Where operators set wafer cassettes into a dicing saw, the front edge of the loading surface needs a finished top that closes the space above the front cover. Taking the cabinet's front face, its right side and the loading surface as datums, the cover's top lies 35 mm down and carries two 12 mm posts, screwed on from below and welded under the finished top, 20 mm behind the front and 80 and 540 mm from the right; a cassette sensor needs a 12 × 18 mm window in that top, centred 20.5 mm behind the front and 148.5 mm from the right; a tower stands 620 mm from the right, side trims begin 43 mm behind the front, and the cassette stage rises past at 44 mm and must never catch. A 10 kg cassette may be rested on this edge, which is 98 N; the room is a clean room where surfaces are wiped, and 60 are needed a year.

This edge is seen, wiped and leaned on, so it is 1.2 mm stainless 304, laser cut, folded and left without paint that a cassette could scratch. The top is 41 × 619 mm. That leaves 3 mm to the rising stage, 2 mm to the side trims and 1 mm to the tower.

The front edge and the right end are folded down 33 mm, which closes the view to 2 mm above the cover. The left end needs no fold because it faces the tower.

The front fold also makes the strip stiff between its posts, 460 mm apart. A cassette resting midway gives 98 × 460 / 4 = 11,270 N mm. A flat strip, with 41 × 1.2² / 6 = 9.8 mm³, would see 1,150 MPa and stay bent. The fold alone, right under the load, with 1.2 × 33² / 6 = 218 mm³, sees 52 MPa.

The corner between the folds is relieved, and the top has a 12 × 18 mm opening toward its right end.

The model, in CadQuery:

```python
"""Front trim, drawn upside down: from the middle of its top, x runs to the rear, y to the right and z down."""

import cadquery as cq

RIGHT_Y = 20  # the cabinet's right side; this and TOWER_Y count from a line 20 mm outside it
DECK_Z = 880
TOWER_Y = 640
SKIN = 1.2
FRAME_X0 = 35
FRONT_BAR_T = 6
TRIM_Z = 847
FRONT_TRIM_W = FRAME_X0 + FRONT_BAR_T

w, h, depth, t = FRONT_TRIM_W, TOWER_Y - 1 - RIGHT_Y, DECK_Z - TRIM_Z, SKIN
x0, x1 = -w / 2 + 2 * t, w / 2
y0, y1 = -h / 2, h / 2 - 2 * t

# sheet with the flange along +y, inside radius t
north = (
    cq.Workplane("YZ", origin=(x0, 0, 0))
    .moveTo(-h / 2, 0)
    .lineTo(h / 2 - 2 * t, 0)
    .tangentArcPoint((h / 2, 2 * t), relative=False)
    .lineTo(h / 2, depth)
    .lineTo(h / 2 - t, depth)
    .lineTo(h / 2 - t, 2 * t)
    .tangentArcPoint((h / 2 - 2 * t, t), relative=False)
    .lineTo(-h / 2, t)
    .close()
    .extrude(x1 - x0)
)

# sheet with the flange along -x, stopping short of the other bend to relieve the corner
west = (
    cq.Workplane("XZ", origin=(0, y1, 0))
    .moveTo(w / 2, 0)
    .lineTo(-w / 2 + 2 * t, 0)
    .tangentArcPoint((-w / 2, 2 * t), relative=False)
    .lineTo(-w / 2, depth)
    .lineTo(-w / 2 + t, depth)
    .lineTo(-w / 2 + t, 2 * t)
    .tangentArcPoint((-w / 2 + 2 * t, t), relative=False)
    .lineTo(w / 2, t)
    .close()
    .extrude(y1 - y0)
)

# window of the cassette sensor
window = cq.Workplane("XY").center(0, 161).rect(12, 18).extrude(SKIN)

front_trim = north.union(west).cut(window)

result = front_trim
```
